Ten flaps hang side by side on a 12 mm rod across the open front of a mower's cutting chamber. They let standing grass push in and fall back to catch what the blades throw forward. The rod's axis is 12 mm below the deck plate, and the chamber is 824 mm wide between its walls. Blades turn behind the flaps, with their highest point 117 mm and their cutting edges 132 mm below the rod's axis; their tips come no nearer than 115 mm behind it. The walls' lower rims are 138 mm below the axis. Skids under the walls reach 24 mm into the chamber's width, and their noses come within 131 mm of the axis. Each flap must swing freely by its own weight when wet and dirty, and must not jam against the next one. At 400 machines a year, that makes 4,000 flaps.

I make hinge and leaf from one blank: 2 mm DC01, laser cut, with its top edge curled round the rod. No separate hinge is needed, and this soft sheet takes the tight curl.

- The curl's bore is 12.8 mm, which leaves 0.8 mm for dirt and coating. The opening left in it is 6.4 mm, so the rod cannot slip out. Its outside radius of 8.4 mm clears the deck plate by 3.6 mm.
- The knuckle is 81.8 mm wide. Ten fill the 824 mm with 0.6 mm between neighbours, so the knuckles do the spacing.
- Below the knuckle the leaf narrows to 77.4 mm. The 5 mm gap keeps a bent leaf from catching the next.
- The leaf ends 138 mm below the rod, level with the walls' rims. A leaf of 108 mm would stay above the blades at any angle, but the cutting edges run 24 mm lower than its end, and a stone thrown level would go out under it. The longer leaf still clears the blades, since at their height it swings back no more than 75 mm and their tips are at least 115 mm back.
- The two end flaps have their outer lower corner cut away, 25 mm wide and 13 mm high. A whole leaf would strike the skids' noses, 131 mm from the axis; the cut one reaches 125 mm there and clears them by 5 mm, and by 3 mm sideways. The nose itself stands in front of the cut. Both end flaps come from the same blank, curled towards one face for the left end and towards the other for the right. The program's result is one of the eight flaps between them.

Powder coating finishes it.

CAD program (OpenSCAD, mm):

```openscad
// Front flap.

$fn = 96;
eps = 0.01;

SIDES = [-1, 1];  // left, right
FLAP_T = 2;
FLAP_BORE = 12.8;
FRONT_FLAP = [82.4, 138];  // pitch, drop: the leaf ends level with the walls' rims, 6 below the cutting edges

// A leaf curled round its rod; the knuckles keep the leaves apart.
module flap(pitch, drop) {
    inner = FLAP_BORE / 2;
    outer = inner + FLAP_T;

    difference() {
        rotate([90, 0, 0])
            linear_extrude(pitch - 0.6, center = true) {
                difference() {
                    circle(outer);
                    circle(inner);
                    translate([0, -outer - eps]) square(outer + eps);
                }
                translate([inner, -drop]) square([FLAP_T, drop]);
            }
        for (s = SIDES)
            translate([inner - eps, s * pitch / 2 - 5 / 2, -drop - eps])
                cube([FLAP_T + 2 * eps, 5, drop - 7 + eps]);
    }
}

flap(FRONT_FLAP[0], FRONT_FLAP[1]);
```
